A tagging gun's needle is sharp and stays exposed unless something covers it. Design the cover; 200,000 a year.

Datum: the front end of the needle's plastic shank. The needle is 1.84 mm in diameter and its point is 17.7 mm ahead. The last 6.4 mm is cut away at a slope and sharp-edged. Along its left side runs a slot that opens 64 degrees of the circumference. The gun's nose face is 1.5 mm behind the datum.

The cover goes on and comes off by finger pull, many times a day, and must hold on the needle alone. It must not catch on the sharp part. Fingers must be kept from the point while it is fitted. A soft braided cord, 2 mm thick and doubled, comes from below on the right and ties it to the gun. Used indoors, in pockets.

Grip and safety set the shape. The cap is a closed tube with a wide flange, moulded in polypropylene, which is tough and yields enough to grip without cracking.

- **Tube:** 25.3 mm long, with a bore 21.3 mm deep. The point stops about 4 mm short of the bore's end. The bore is tapered, so it leaves its core pin easily.
- **Grip:** four thin ribs inside pinch the needle by 0.04 mm a side at the mouth and more further in. They hold about 7 mm of the round stem behind the sloped point. With the tab toward the cord, they stand at 45 degrees to the needle's slot, so none drops into it.
- **Flange:** 18 mm across and conical. It gives the fingers a pull edge and shields them, and its hollow back guides the needle into the bore.
- **Tab:** on the flange's rim, turned toward the cord, with a 3.6 mm hole for the doubled braid.

The mould parts at the flange's back, so the whole outside draws forward.

CAD program (CadQuery, mm):

```python
"""Needle cap. The flange's back is at x = 0 and -x is forward; on the gun, x = 0 lies 0.3 ahead of the shank's front end.
The tab is drawn straight down, to -z; on the gun the cap is turned CAP_TURN degrees about the needle, which brings the tab round to the right, +y."""

import math

import cadquery as cq

NEEDLE_D = 1.84
PINCH = 0.04  # a side, where the cap's tapered ribs begin to grip the needle
CAP_L = 25.3
CAP_R = 9
CAP_TAB = 11.5
CAP_TURN = 52

grip, depth = NEEDLE_D / 2 - PINCH, CAP_L - 4
nose = 2.3 * math.sqrt(0.5)
cap = (
    cq.Workplane("XY")
    .polyline([(2.3 - CAP_L, 2.3), (-5, 3), (-1.3, CAP_R), (0, CAP_R), (0, CAP_R - 1.2), (-3.4, 2.2), (-3.6, 1.45), (-depth, 1.2), (-depth, 0), (-CAP_L, 0)])
    .threePointArc((2.3 - CAP_L - nose, nose), (2.3 - CAP_L, 2.3))
    .close()
    .revolve(360, (0, 0, 0), (1, 0, 0))
    .edges(cq.selectors.BoxSelector((-5.1, -4, -4), (-4.9, 4, 4), boundingbox=True))
    .fillet(1.5)
)

# four crush ribs grip 7 of the needle's round stem behind its point
rib = (
    cq.Workplane("XY")
    .polyline([(-3.6, 1.6), (-depth - 0.5, 1.6), (-depth - 0.5, grip - 0.15), (-4.6, grip)])
    .close()
    .extrude(0.2, both=True)
)
for k in range(4):
    cap = cap.union(rib.rotate((0, 0, 0), (1, 0, 0), 90 * k + 45 - CAP_TURN))

# tab for the cord
tab = (
    cq.Workplane("YZ")
    .moveTo(-3, 4 - CAP_TAB)
    .lineTo(-3, -CAP_TAB)
    .threePointArc((0, -CAP_TAB - 3), (3, -CAP_TAB))
    .lineTo(3, 4 - CAP_TAB)
    .close()
    .moveTo(0, -CAP_TAB)
    .circle(1.8)
    .extrude(-1.3)
)

result = cap.union(tab)
```
